In a laser welding head, a coated glass turns the beam down to the work, while a camera looks through it from above. Design what holds the glass. Zero is the head's outer side face, on the axis of a bore in it.

- Bore: 44 mm, 62 mm deep. The beam comes along its axis from the far end.
- The nozzle's axis crosses it at right angles, 35 mm deep. The coated face must pass through that crossing at 45°.
- Glass: 36 mm across, 2 mm thick.
- The camera's view comes down the nozzle's axis and needs 20 mm clear behind the glass.
- Side face: 72 × 80 mm, flat, may be drilled.
- The glass must go back at the same angle after cleaning.
- No stray reflections or loose dirt.
- 300 a year.

The holder is a plug that enters from the side, so glass and seat come out together for cleaning. It is turned from 6061 and then milled at 45° on an angle plate. Black anodising soaks up stray visible light. It reflects much of the laser's infrared (1070 nm), so the camera's lens carries a filter against that.

The plug is 43.96 mm, a close slide in the bore, and 54 mm long. The slanting cut leaves it fully round for the first 10 mm, which is what centres it. The seat lies 2 mm behind the crossing of the axes, the glass's own thickness, so that the coated face lands on the crossing.

A 20 mm hole through the back lets the camera see. The glass is bonded round it, on a land that is only about 2 mm wide at its narrowest.

A 64 × 4 mm flange stops the plug at the right depth. Two M4 screws on a 54 mm circle hold it, and a 3 mm dowel 27 mm off the axis sets its angle, the same each time.

CAD program (FreeCAD, mm):

```python
"""Splitter holder. Z points out of the head's side face, and Y up to the camera."""

import FreeCAD as App
import Part
from FreeCAD import Vector

LEAD = 0.5
SLIP = 0.02
CLEARANCE = {3: 3.4, 4: 4.5, 5: 5.5, 6: 6.6, 8: 9, 10: 11, 12: 13.5, 16: 18.5}
SMALL_DOWEL = 3
SPLITTER = (36, 2)
SPLITTER_BORE = 44
SPLITTER_DOWEL = [(0, 27)]

SPLITTER_FACE = App.Placement(Vector(0, 0, -35), App.Rotation(Vector(1, 0, 0), 135))
SPLITTER_SCREWS = [(27, 0), (-27, 0)]

radius = SPLITTER_BORE / 2 - SLIP
SPLITTER_HOLDER = [
    (0, -54),
    (radius - LEAD, -54),
    (radius, -54 + LEAD),
    (radius, 0),
    (32, 0),
    (32, 4 - LEAD),
    (32 - LEAD, 4),
    (0, 4),
]

points = [Vector(r, 0, z) for r, z in SPLITTER_HOLDER]
profile = Part.Face(Part.makePolygon(points + points[:1]))
holder = profile.revolve(Vector(0, 0, 0), Vector(0, 0, 1), 360)

holes = [Part.makeCylinder(CLEARANCE[4] / 2, 4, Vector(x, y, 0)) for x, y in SPLITTER_SCREWS]
holes.append(Part.makeCylinder(20 / 2, 34, Vector(0, SPLITTER_BORE / 2, -35), Vector(0, -1, 0)))
holes += [Part.makeCylinder(SMALL_DOWEL / 2, 4, Vector(x, y, 0)) for x, y in SPLITTER_DOWEL]
for hole in holes:
    holder = holder.cut(hole)

# on its holder; the glass's coated face lies on the nozzle's axis
slope = Part.makeBox(60, 70, 40, Vector(-30, -35, -SPLITTER[1]))
holder = holder.cut(slope.transformed(SPLITTER_FACE.toMatrix()))

result = holder.removeSplitter()
Part.show(result)
```
